Between a robot's flange and a round work holder we need an adapter.

Robot side, measured from the flange's face: ISO 9409-1-125-6-M10, 160 mm across. It has a centring recess of 80 mm, 8 mm deep, with a 40 mm bore going on behind it. A sealing cap closes this bore 21 mm behind the face, and must stay where it is. There are six M10 threads on a 125 mm circle and a 10 mm locating pin on the same circle, midway between two threads.

Holder side: the holder is a 56 mm round aluminium bar with a central M16 thread 32 mm deep in its end. It must run true with the flange.

The load is up to 120 kg, centred 150 mm ahead of the flange and 100 mm off the axis, which twists the holder with 118 N m. Every kilogram here comes off the payload. Grinding dust; 1,200 a year.

Weight counts, so it is a 150 mm disc of 6061-T6, 16 mm thick. Turning gives both centrings.

A spigot 6 mm long, 0.06 mm under the 80 mm recess, centres it on the flange. Six 11 mm holes take M10 screws, and a reamed 10 mm hole takes the pin.

The holder sits in a 56 mm recess, 4 mm deep, and one M16 screw draws it in from the flange side through a 17.5 mm hole.

That screw passes the twist by friction at a mean radius of about 19 mm: 118 / (0.15 x 0.019) = 41 kN. Under its bare 24 mm head, outside the hole's chamfer, this would press the aluminium with 41 kN / 166 mm² = 247 MPa, against a yield of about 275. That would leave too little margin: a torque wrench scatters by some 20%, so a screw set to 43 kN may have 34 or 52 kN. At 34 kN the holder would slip at 97 N m, and at 52 kN the aluminium would yield under 313 MPa. On the spigot's plain end the head would also strike the cap in the flange's bore by 1 mm: it would reach 6 + 16 = 22 mm behind the flange's face, and the cap lies at 21 mm.

So the spigot's end has a counterbore of 32 mm, 6 mm deep, for a hardened washer 30 mm across and 3 mm thick under the head. The head then ends 19 mm behind the face, 2 mm clear of the cap. The washer bears on 420 mm², so the screw is set to 60 kN: this presses the aluminium with 143 MPa and holds 171 N m. With 20% less it holds 137 N m, and with 20% more it presses with 171 MPa. The joint still has to be tested for slip.

The part in FreeCAD (millimetres):

```python
"""Tool adapter.

Its axis is z, with z = 0 at the robot's wrist centre: the flange's face lies at z = 220, and the holder's side looks to +z.
"""

import math
import FreeCAD as App
import Part
from FreeCAD import Vector

FLANGE = 220                            # wrist centre to the flange's face
PLAY = 0.06                             # a spigot is so much under its bore
LEAD = 0.8                              # lead-in chamfers
CLEAR = {4: 4.5, 6: 6.6, 8: 9, 10: 11, 12: 13.5, 16: 17.5, 20: 22}


def polar(radius, angle):
    return radius * math.cos(math.radians(angle)), radius * math.sin(math.radians(angle))


def circle_of(diameter, count, start=0):
    return [polar(diameter / 2, start + 360 * k / count) for k in range(count)]


TOOL_SCREWS, TOOL_DOWEL = circle_of(125, 6, 30), [(62.5, 0)]
OUTER = [(80 - PLAY, 214, FLANGE), (150, FLANGE, 236)]
INNER = [(32, 214, FLANGE), (17.5, FLANGE, 232), (56, 232, 236)]      # the counterbore takes a hardened washer 30x3 under the M16 head


def contour(steps, hand, lead=LEAD):
    """The line (r, z) along turned steps, with a lead-in on every edge that stands out; hand: 1 outside, -1 inside."""
    line = []
    for k, (diameter, low, high) in enumerate(steps):
        for z, way, other in ((low, 1, k - 1), (high, -1, k + 1)):
            drop = hand * (diameter - steps[other][0]) / 2 if 0 <= other < len(steps) else 2 * lead
            r = diameter / 2
            if drop >= 2 * lead and high - low > 2 * lead:
                line += [(r - hand * lead, z), (r, z + way * lead)][::way]
            else:
                line.append((r, z))
    return line


def half_section(outer, inner):
    points = [Vector(r, 0, z) for r, z in contour(outer, 1) + contour(inner, -1)[::-1]]
    return Part.Face(Part.makePolygon(points + points[:1]))


def drilled(level, points, diameter, depth):
    return [Part.makeCylinder(diameter / 2, depth + 1, Vector(x, y, level - depth)) for x, y in points]


cuts = drilled(236, TOOL_SCREWS, CLEAR[10], 17) + drilled(236, TOOL_DOWEL, 10, 17)

piece = half_section(OUTER, INNER).revolve(Vector(0, 0, 0), Vector(0, 0, 1), 360)
result = piece.cut(cuts)
Part.show(result)
```
